- Vacuum chamber and backbone of a suction gripper, 250 mm long. Other lengths will follow. 500 a year.
- Datum: x from mid-width, y from the cup face, z from one end.
- Cups: 18 G1/4 studs, 3 × 6 at 44 mm, centred. Each is 10.5 mm deep and seals on Ø13.7 × 2.5. An 8 mm, 20 mN ball in it rises to shut the hole, must drop below 5 kPa, and may pass 7 L/min when shut.
- Inside: an ejector block, x ±44.5, y 14.5 to 34.2, with keels at x 13 to 34 each side down to y 8.8.
- End caps, 130 × 50: M4 screws at x ±61, y 8.5 and 41.5; 3 mm dowels at x ±59, y 3.5. Their seal runs at x ±55 from y 2.2 to 38.5, then x ±34.5 to y 47.8.
- Back: M8 T-nuts, 18 × 14 × 5.5, at x ±46; one may carry 680 N.
- Sides: sensor nuts, 10 mm mouth.
- Pressure: −75 kPa to 2 bar.

Everything but the holes is constant along z, and other lengths will follow, so this is an extrusion in 6063-T6, sawn, milled and drilled.

The floor is 4 mm, too thin for a 10.5 mm stud. Ribs 13 mm high run under the three cup columns; the outer two merge with the side walls. Each hole stops at 11 mm, leaving 2 mm for the valve.

The valve seat is a 2.5 mm hole with a shallow 140° cone. The ball touches it on 5.9 mm², so 20 mN lets go at 3.4 kPa. A 1 mm bleed, 4 mm to the side, passes about 7 L/min.

Walls beside the slots are 3 mm, a land for the caps' seal. Those under the T-slots also carry the 66 mm roof: at 2 bar, up to 0.2 × (33 × 20 + 20² / 2) / (3² / 6) = 115 MPa. The T-slot lips are 3 mm thick; with 680 N on one nut they see 340 × 5.75 / 21 = 93 MPa. Yield is about 170 MPa.

The model, in CadQuery:

```python
"""Body profile."""

import math
import cadquery as cq

M4 = (4, 0.7, 3.3)
G14 = (13.157, 1.337, 11.8)  # ISO 228 G1/4
DRILL_ANGLE = 140
BREAK = 0.3
PITCH, COLUMNS, ROWS = 44, 3, 6
WIDTH, HEIGHT, LENGTH = 130, 50, 250
FRONT_R, BACK_R, EDGE_R, SLOT_R, CAVITY_R = 1, 3, 0.5, 2, 2
SIDE_MOUTH, SIDE_LIP = 10, 2.5
SIDE_INNER, SIDE_DEPTH = 18, 8.5
FLUTES, FLUTE_Y, FLUTE_PITCH, FLUTE_W, FLUTE_DEPTH, FLUTE_R = 4, 5, 2.5, 1.6, 0.4, 0.4
WALL, FLOOR, ROOF, RIB_W, RIB_H = 3, 4, 4, 18, 13  # each wall is a land for the O-rings of the caps
SLOT_X, SLOT_MOUTH, SLOT_INNER, SLOT_DEPTH, SLOT_LIP = 46, 8.5, 20, 10, 3  # T-slots for M8 nuts
CAVITY_X = WIDTH / 2 - SIDE_DEPTH - WALL
CAVITY_Y = HEIGHT - SLOT_DEPTH - WALL
BAY_X = SLOT_X - SLOT_INNER / 2 - WALL
RING_SEAT_D, RING_SEAT_DEPTH = 13.7, 2.5
CUP_TAP_DEPTH, SEAT_Y = 8.9, 11
SEAT_D, SEAT_MOUTH = 2.5, 5  # a shallow cone: the ball shuts on 6 mm2 and drops off again under 3.5 kPa
BLEED_D, BLEED_AT = 1, 4  # 7 L/min at most past a shut ball, which feeds a cup that seals late as a plain orifice would
SCREW_X = 61
SCREW_SPAN = 33
M4_TAP_DEPTH = 10
M4_DRILL_DEPTH = 13
DOWEL_SLIP_D = 3.2
DOWEL_SLIP_DEPTH = 3.5
CAP_DOWEL_X, CAP_DOWEL_Y = 59, 3.5  # on a cap that is turned over they strike solid metal
COLUMN_X = [(i - (COLUMNS - 1) / 2) * PITCH for i in range(COLUMNS)]
ROW_Z = [LENGTH / 2 + (k - (ROWS - 1) / 2) * PITCH for k in range(ROWS)]
CUPS = [(x, z) for z in ROW_Z for x in COLUMN_X]
BLEEDS = [(x, z + BLEED_AT) for x, z in CUPS]
CAP_SCREWS = [(s * SCREW_X, (HEIGHT + t * SCREW_SPAN) / 2) for s in (-1, 1) for t in (-1, 1)]
CAP_DOWELS = [(s * CAP_DOWEL_X, CAP_DOWEL_Y) for s in (-1, 1)]


def tan(degrees):
    return math.tan(math.radians(degrees))


def both_sides(half):
    """The corners of a section that is symmetric about x = 0."""
    return half + [(-x, y, r) for x, y, r in reversed(half)]


CAP_OUTLINE = both_sides([(WIDTH / 2, 0, FRONT_R), (WIDTH / 2, HEIGHT, BACK_R)])


def rounded(corners):
    """A closed outline from corners (x, y, radius)."""
    outline = cq.Workplane("XY")
    for i, (x, y, r) in enumerate(corners):
        corner = cq.Vector(x, y)
        back = (cq.Vector(*corners[i - 1][:2]) - corner).normalized()
        ahead = (cq.Vector(*corners[(i + 1) % len(corners)][:2]) - corner).normalized()
        half_angle = back.getAngle(ahead) / 2
        reach = r / math.tan(half_angle)
        start, end = corner + back * reach, corner + ahead * reach
        middle = corner + (back + ahead).normalized() * (r / math.sin(half_angle) - r)
        outline = outline.lineTo(start.x, start.y) if i else outline.moveTo(start.x, start.y)
        outline = outline.threePointArc((middle.x, middle.y), (end.x, end.y))
    return outline.close()


def turned(outline):
    """The solid that an outline (radius, z) sweeps about z."""
    return cq.Workplane("XZ").polyline(outline).close().revolve(360, (0, 0, 0), (0, 1, 0))


def bore(*steps, mouth=0, point=False):
    """A hole down from z = 0 in steps (diameter, depth), with a chamfer at its mouth or the drill's point at its end."""
    outline, top = [(0, 0)] + [(steps[0][0] / 2 + mouth, 0)] * bool(mouth), mouth
    for d, depth in steps:
        outline += [(d / 2, -top), (d / 2, -depth)]
        top = depth
    return turned(outline + [(0, -top - point * steps[-1][0] / 2 / tan(DRILL_ANGLE / 2))])


def sink(body, hole, face, points):
    """Cuts a hole into the body at each point of a face's workplane."""
    solid = hole.val()
    return body.cut(face.pushPoints(points).eachpoint(lambda at: solid.moved(at), True))


def underside(points):
    """Places (x, y) as the YX plane, the face that looks toward -z, has them."""
    return [(y, x) for x, y in points]


def m4_hole():
    return bore((M4[0], M4_TAP_DEPTH), (M4[2], M4_DRILL_DEPTH), point=True)


def dowel_slip():
    return bore((DOWEL_SLIP_D, DOWEL_SLIP_DEPTH), mouth=BREAK, point=True)


def profile_outline():
    side = WIDTH / 2
    flutes = [(side - FLUTE_DEPTH * (s == 0), FLUTE_Y + k * FLUTE_PITCH + s * FLUTE_W / 2, FLUTE_R) for k in range(FLUTES) for s in (-1, 0, 1)]

    def t_slot(mouth, inner, lip, depth):
        flank = [(mouth / 2, 0, EDGE_R), (mouth / 2, lip, EDGE_R), (inner / 2, lip, EDGE_R), (inner / 2, depth, SLOT_R)]
        return both_sides(flank)

    side_slot = [(side - deep, HEIGHT / 2 - across, r) for across, deep, r in t_slot(SIDE_MOUTH, SIDE_INNER, SIDE_LIP, SIDE_DEPTH)]
    back_slot = [(SLOT_X + across, HEIGHT - deep, r) for across, deep, r in t_slot(SLOT_MOUTH, SLOT_INNER, SLOT_LIP, SLOT_DEPTH)]
    return both_sides([CAP_OUTLINE[0], *flutes, *side_slot, CAP_OUTLINE[1], *back_slot])


def cavity_outline():
    near, far = RIB_W / 2, PITCH - RIB_W / 2
    half = [(near, RIB_H), (near, FLOOR), (far, FLOOR), (far, RIB_H), (CAVITY_X, RIB_H), (CAVITY_X, CAVITY_Y), (BAY_X, CAVITY_Y), (BAY_X, HEIGHT - ROOF)]
    return both_sides([(x, y, CAVITY_R) for x, y in half])


body = rounded(profile_outline()).extrude(LENGTH).cut(rounded(cavity_outline()).extrude(LENGTH))

# Suction holes: O-ring seat, G1/4 thread, valve seat and bleed
front = cq.Workplane("XZ")
body = sink(body, bore((RING_SEAT_D, RING_SEAT_DEPTH), (G14[0], CUP_TAP_DEPTH), (G14[2], SEAT_Y), mouth=BREAK), front, CUPS)
body = body.cut(front.pushPoints(CUPS).circle(SEAT_D / 2).extrude(-RIB_H))
body = sink(body, bore((SEAT_MOUTH, SEAT_Y), point=True), front, CUPS)
body = body.cut(front.pushPoints(BLEEDS).circle(BLEED_D / 2).extrude(-RIB_H))

# Cap screws and dowels at both ends
for hole, points in ((m4_hole(), CAP_SCREWS), (dowel_slip(), CAP_DOWELS)):
    body = sink(body, hole, cq.Workplane("XY", origin=(0, 0, LENGTH)), points)
    body = sink(body, hole, cq.Workplane("YX"), underside(points))

result = body
```
